- Holds the upper nut of a robot's vertical ball screw above the arm's cast frame.
- Datum: screw axis, x forward, z = 0 on the frame's posts.
- Posts: M4 threads at x = -34 and -14, y = ±33.5; 4 mm dowel pins between them at x = -24, y = ±33.5.
- The nut turns in a bearing ring: Ø42, 14 mm long under a Ø54 flange with six holes for M3 on Ø48. The ring's lower end belongs at z = 0.
- A second nut, fixed in the frame below, already guides the shaft. The upper one must find its centre from the shaft.
- A post with an M4 stud stands at x = -40, y = 0.
- Thrust: 390 N up or down.
- Room: a bearing housing behind x = -48.5; a cover 29 mm ahead and 40 mm to each side; a pulley 2 mm below.
- 600 a year, indoors.

Two fixed bores on one shaft would bind it, so the ring's seat is bored 42.4 mm, 0.4 mm larger than the ring. The shaft centres the nut, and its flange is tightened then. The plate is 14 mm thick, the length of the ring under its flange.

I mill it from 6061, with the nut's seat and the dowel holes in one set-up. One dowel hole is round. The other is a slot along the line between the pins, so that a small error in their spacing does no harm.

The nut overhangs the front screws by 14 mm. An upward thrust of 390 N tips the bracket about the rear pair and loads each front M4 with 390 × 34 / (20 × 2) = 332 N, which is light for an M4.

Six M3 threads and the post's M4 thread are 9.5 mm deep. The outline narrows toward the nose, with 6.8 mm of wall ahead of the bore, and stays inside the cover.

CAD program (CadQuery, mm):

```python
"""Nut bracket. Here the screw axis stands at x = 175, y = 0; z = 0 lies on the frame's posts."""

import cadquery as cq

OUTER_ARM = 175
PITCH = {3: 0.5, 4: 0.7, 5: 0.8, 6: 1.0, 8: 1.25}
CLEAR = {3: 3.4, 4: 4.5, 5: 5.5, 8: 9}
LEAD_IN = 0.4
BRACKET_T = 14
BRACKET_FROM = 128.5
BRACKET_TAPPED = 9.5
BRACKET_SCREWS = [(x, s * 33.5) for s in (-1, 1) for x in (141, 161)]
BRACKET_DOWELS = [(151, s * 33.5) for s in (-1, 1)]
NUT_RING_D = 42
NUT_FLANGE_D = 54
NUT_FLANGE_SCREWS = (6, 48, 0)
NUT_FLOAT = 0.4  # play of the screw nut's ring in the bracket: the shaft centres it, and its flange is tightened then
QUILL = (OUTER_ARM, 0)
PANEL_POST = (135, 0)


def pilot_depth(size, depth):
    """How deep a blind thread is drilled."""
    return depth + 2.5 * PITCH[size]


def tapped(spots, size, depth):
    """Blind threads."""
    return spots.cboreHole(size - PITCH[size], size, depth, pilot_depth(size, depth))


def bracket_plate():
    x, r = OUTER_ARM, NUT_FLANGE_D / 2 + 1
    half = [(x + r, 13, 12), (x + 17, 27, 20), (x - 10, 39, 8), (BRACKET_FROM + 7, 39, 5), (BRACKET_FROM, 10, 8)]
    corners = half + [(a, -b, c) for a, b, c in reversed(half)]
    plate = cq.Workplane("XY").polyline([(a, b) for a, b, _ in corners]).close().extrude(BRACKET_T)
    for a, b, c in corners:
        plate = plate.edges("|Z").edges(cq.selectors.NearestToPointSelector((a, b, BRACKET_T / 2))).fillet(c)
    return plate


bore = NUT_RING_D + NUT_FLOAT
count, diameter, first = NUT_FLANGE_SCREWS

bracket = bracket_plate().faces(">Z").workplane(origin=(*QUILL, 0)).cskHole(bore, bore + 2 * LEAD_IN, 90)
bracket = tapped(
    bracket.faces(">Z").workplane(origin=(*QUILL, 0)).polarArray(diameter / 2, first, 360, count), 3, BRACKET_TAPPED
)
bracket = tapped(bracket.faces(">Z").workplane(origin=(*PANEL_POST, 0)), 4, BRACKET_TAPPED)
bracket = (
    bracket.faces(">Z")
    .workplane(origin=(0, 0, 0))
    .pushPoints(BRACKET_SCREWS)
    .hole(CLEAR[4])
    .pushPoints(BRACKET_DOWELS[:1])
    .hole(4)
    .pushPoints(BRACKET_DOWELS[1:])
    .slot2D(4 + 2 * 0.5, 4, 90)
    .cutThruAll()
)

result = bracket
```
